Drone propeller blades here are glass-filled nylon and swing on a steel shoulder screw, 5.98 mm across. The nylon needs something harder round that screw, which stays in the blade for life. The blade's eye is 24 mm across and 8 mm thick, and nylon washers, 18 mm across, lie on both its faces. At full speed the blade pulls outward with 2 kN. It also gets folded by hand before and after each flight, and mist reaches the joint. The piece must not creep out along the screw's axis. Plan for 1,600 a year.

On a 6 mm screw, 2 kN over 8 mm makes 42 MPa, too much for nylon to bear for years without creeping. A bush spreads it. At 12.5 mm outside the nylon sees 20 MPa, and 5.75 mm of eye is left on each side.

I turn it from 6061, which takes the 42 MPa easily and adds little weight at the blade's root. The length is 8 mm, flush with the eye, so that the washers bear on metal and nylon together. The bore is 6.03 mm, which gives the screw 0.05 mm of play: the blade swings freely but doesn't rattle.

A waist 2 mm wide and 0.4 mm deep runs round the middle. The nylon is moulded round the bush and fills the waist, so it can't slide out. The shape is the same from both ends, so it can't go into the mould the wrong way round.

The part in CadQuery (millimetres):

```python
"""Blade bush. Moulded into the blade's eye, and keyed by its waist."""

import cadquery as cq

BLADE_EYE_T = 8
BLADE_BUSH_D, BLADE_HOLE, BLADE_WAIST_D, BLADE_WAIST_W = 12.5, 6.03, 11.7, 2


bush = cq.Workplane("XY").circle(BLADE_BUSH_D / 2).extrude(BLADE_EYE_T / 2, both=True)
waist = (
    cq.Workplane("XY")
    .circle(BLADE_BUSH_D / 2 + 1)
    .circle(BLADE_WAIST_D / 2)
    .extrude(BLADE_WAIST_W / 2, both=True)
)
bush = bush.cut(waist).faces(">Z").workplane().hole(BLADE_HOLE)

result = bush
```
